Oil is injected into our screw compressor to seal and cool it. One tube brings it from a regulating valve to the rotor casing, and that tube is your part.

Both ends go into cutting-ring fittings for 22 mm tube, with sockets 14 mm deep. The datum is the bottom of the valve's socket, which faces to the rear. The bottom of the casing's socket lies 417 mm to the rear, 113 mm to the right and 83 mm higher, and faces left.

The tube must hold 20.7 bar, and it shakes with the compressor whenever the plant runs. It has to come off with a spanner, without moving valve or casing. We fit one to each machine and build 60 machines a year.

Cutting rings need a round, smooth tube, so this is precision steel tube of 22 × 2 mm, bent cold. At 20.7 bar its wall sees only 2.07 × 22 / (2 × 2) = 11 MPa; the 2 mm are there mainly so that the ring can bite without crushing the tube.

The route has two bends of 44 mm radius, twice the diameter. From the valve the tube runs 92 mm to the rear, then climbs at 14° along the casing, and turns 90° into its port. Going straight up instead would not work: two right-angle bends take 88 mm between their corners, and the rise is only 83 mm.

About 86 mm stays straight at the valve and 69 mm at the casing. That covers the 14 mm in each socket and leaves room to slide the union nuts back. The long sloping leg can flex a little, which helps to spring the ends into their sockets and eases the shaking.

The model, in build123d:

```python
"""Injection tube."""

from collections import namedtuple
from build123d import *

Y = Vector(0, 1, 0)
ORIGIN = Vector(0, 0, 0)
CUT = Mode.SUBTRACT
Size = namedtuple("Size", "d wall reach band grip pitch", defaults=(0, 0, 0, 0))
TUBE_22 = Size(22, 2, 42, 36, 14)
DRIVE_X, DRIVE_Z = 35, 2065
CENTRES = 184
MALE_X = CENTRES / 2
COMPRESSOR = Vector(DRIVE_X - MALE_X, 2070, DRIVE_Z)
OIL_PORT_X, OIL_PORT_Z, INJECTION_Y, RETURN_Y = -292, -92, 165, 70
INJECTION_VALVE = Vector(-490, 1770, 1890)


def bore_of(size):
    return size.d - 2 * size.wall


class Route(namedtuple("Route", "size points radius")):
    @property
    def start(self):
        return self.points[0]


def route(size, *points, trim=(0, 0), radius=None, frame=ORIGIN):
    """A run through its corners, shortened at each end by what its fittings take up."""
    p = [frame + q for q in points]
    first, last = p[0] + (p[1] - p[0]).normalized() * trim[0], p[-1] + (p[-2] - p[-1]).normalized() * trim[1]
    return Route(size, [first, *p[1:-1], last], radius or round(2 * size.d))


def take_up(size, extra=0):
    return size.reach + extra - size.grip


INJECTION_PORT, RETURN_PORT = (COMPRESSOR + (OIL_PORT_X, y, OIL_PORT_Z) for y in (INJECTION_Y, RETURN_Y))
INJECTION_RUN = route(TUBE_22, INJECTION_VALVE, INJECTION_VALVE + Y * 140, (INJECTION_VALVE.X, INJECTION_PORT.Y, INJECTION_PORT.Z), INJECTION_PORT, trim=(take_up(TUBE_22, 20), take_up(TUBE_22)))
line = INJECTION_RUN

points = [Vector(p) - line.start for p in line.points]
with BuildPart() as part:
    with BuildLine() as path:
        FilletPolyline(*points, radius=line.radius) if len(points) > 2 else Line(*points)
    with BuildSketch(Plane(ORIGIN, z_dir=points[1])):
        Circle(line.size.d / 2)
        if line.size.wall:
            Circle(bore_of(line.size) / 2, mode=CUT)
    sweep(path=path.wire())

result = part.part
```
